A quadcopter's motor needs a seat on top of its arm, a square aluminium tube 15 mm wide, with its outer corners rounded by 1 mm. Datum: the motor's axis and the arm's top face.

Requirements:
- The motor's base is 31 mm across, with four M3 threads on a 25 mm circle: two over the arm's centreline, two beside the arm. The threads are 5 mm deep.
- The screws come from below. Their tips end 6 mm above the arm's top, and at least 4 mm of thread must be used.
- Beside the arm, 5 mm sleeves round the two outer screws press upward against this part, 1 mm below the arm's top.
- The motor's shaft ends 0.2 mm above the motor's seating face and turns at up to 7,000 rpm.
- It carries 19 N of thrust and 0.4 N m of torque, and leads the motor's heat into the arm.
- 48 a year.

Heat and firm screws both ask for metal between motor and arm, so this is an aluminium disc, 6061-T6, 34 mm across. That leaves 2 mm outside the sleeves.

Its height follows from the screws. With tips 6 mm above the arm, a 2 mm seat puts 4 mm of thread into the motor and stays 1 mm short of the threads' end.

The two outer sleeves stop 1 mm lower than the arm's top, so the disc is 3 mm thick there. One slot, 15.2 mm wide and 1 mm deep, is milled across it for the arm. The disc then straddles the tube with 0.1 mm a side at the slot's lower edges, where the tube's rounded corners end and its flat sides begin. That squares the motor to the arm while the screws are tightened.

The outline is laser-cut first, which leaves the mill one straight slot: two passes of a 12 mm cutter, 3.2 mm apart. Four 3.4 mm holes take the screws, and a 10 mm hole in the middle keeps the seat away from the turning shaft.

The part in FreeCAD (millimetres):

```python
"""Motor mount. Metal seat that straddles the arm and leads the motor's heat into it; z = 0 is the arm's top."""

import FreeCAD as App
import Part
from FreeCAD import Vector
from math import cos, radians, sin

M3_CLEAR = 3.4
ARM, ARM_WALL = 15, 1
MOUNT_D, MOUNT_SEAT, MOUNT_SKIRT, MOUNT_SLOT, MOUNT_RELIEF = 34, 2, ARM_WALL, 15.2, 10
MOTOR_PCD = 25  # motor face: four M3 on a 25 circle, 5 deep; the screws go in 4, and end 1.5 under the coils


def turned(x, y, angle):
    return x * cos(radians(angle)) - y * sin(radians(angle)), x * sin(radians(angle)) + y * cos(radians(angle))


def four_ways(points, start=0):
    return [turned(x, y, start + 90 * k) for k in range(4) for x, y in points]


def hole(x, y, radius):
    return Part.makeCylinder(radius, MOUNT_SEAT + MOUNT_SKIRT + 2, Vector(x, y, -MOUNT_SKIRT - 1))


MOTOR_SCREWS = four_ways([(MOTOR_PCD / 2, 0)])

mount = Part.makeCylinder(MOUNT_D / 2, MOUNT_SEAT + MOUNT_SKIRT, Vector(0, 0, -MOUNT_SKIRT))
mount = mount.cut(Part.makeBox(2 * MOUNT_D, MOUNT_SLOT, ARM, Vector(-MOUNT_D, -MOUNT_SLOT / 2, -ARM)))
for x, y in MOTOR_SCREWS:
    mount = mount.cut(hole(x, y, M3_CLEAR / 2))
mount = mount.cut(hole(0, 0, MOUNT_RELIEF / 2))

result = mount.removeSplitter()
Part.show(result)
```
